A welding robot shows its state by a band of light round its tool flange, which people must see from every side. The band sits on a seat 77.94 mm in diameter and 10 mm long, against a shoulder 86 mm in diameter; measured from that shoulder, two lamp holes open in the seat at 2.5 mm, on opposite sides, each slanted 30° with a mouth 4.2 mm across. It carries no load but gets knocked by hands and workpieces in a dry, dusty shop, and 150 are needed a year.

Separate lamps have to look like one band, so the ring must scatter light as well as pass it. I part it off opal acrylic tube on a lathe; 150 rings a year don't justify a mould.

- **Bore:** 78 mm, which slips over the 77.94 mm seat with room for a film of glue.
- **Height:** 5 mm. A 4.2 mm hole slanted 30° opens 4.2 / cos 30° = 4.85 mm high on the seat. Centred at 2.5 mm from the shoulder, it is just covered.
- **Outside:** 85 mm, so the ring lies 0.5 mm inside the shoulder's rim and a flat surface meets metal first.

That leaves a wall of 3.5 mm for the light to spread in, which is too little for two lamps. If the light spreads by about 45° to each side, each lamp lights a patch some 4.2 + 2 × 3.5 = 11 mm wide on an outside 267 mm round. Two lamps would therefore show as two spots and not a band, and people who stand between them might see neither. So I ask the tool flange's designer for a groove in the seat, 4 mm wide and 2 mm deep, centred 2.5 mm from the shoulder. It takes a flexible strip of 36 lamps, evenly spaced all the way round and wired through one of the lamp holes. I ask the designer of the board behind those holes to feed the strip in place of the two lamps. Each lamp, 2 mm wide, then lights some 2 + 2 × 3.5 = 9 mm of the outside, where they stand 267 / 36 = 7.4 mm apart, so the patches meet. Until both designers have made these changes, the ring shows two spots and not a band. The ring covers the groove, and is glued to the shoulder as well as to the seat, because the groove leaves it only 0.5 mm of seat on each side. The outer edge away from the shoulder has a 1 mm chamfer, because it is the one that hands and workpieces can catch.

The model, in build123d, draws only the ring; the groove belongs to the tool flange:

```python
"""Light ring. The shoulder lies at z = -31, and the ring runs from it toward -z.
It is to cover a strip of lamps in a groove that the seat still needs, and is glued to seat and shoulder."""

from build123d import *

TOOL_R = 43
TOOL_RING = (31, 36, 39)


def outline(points, plane=Plane.XY):
    """A closed sketch. A third number at a corner rounds it, or chamfers it if negative."""
    flat = [p[:2] for p in points]
    turn = sum(a[0] * b[1] - b[0] * a[1] for a, b in zip(flat, flat[1:] + flat[:1]))
    with BuildSketch(plane) as sketch:
        Polygon(*(flat if turn > 0 else flat[::-1]), align=None)
        for x, y, size in (p for p in points if len(p) > 2 and p[2]):
            corner = sketch.vertices().sort_by_distance((x, y, 0))[0]
            fillet(corner, size) if size > 0 else chamfer(corner, -size)
    return sketch.sketch


def turned(points, mode=Mode.ADD):
    """Revolves a half section of (r, z) corners about z."""
    revolve(outline(points, Plane.XZ), Axis.Z, mode=mode)


ring0, ring1, ring_r = TOOL_RING
with BuildPart() as ring:
    turned([(ring_r, -ring0), (TOOL_R - 0.5, -ring0), (TOOL_R - 0.5, -ring1, -1), (ring_r, -ring1)])

result = ring.part
```
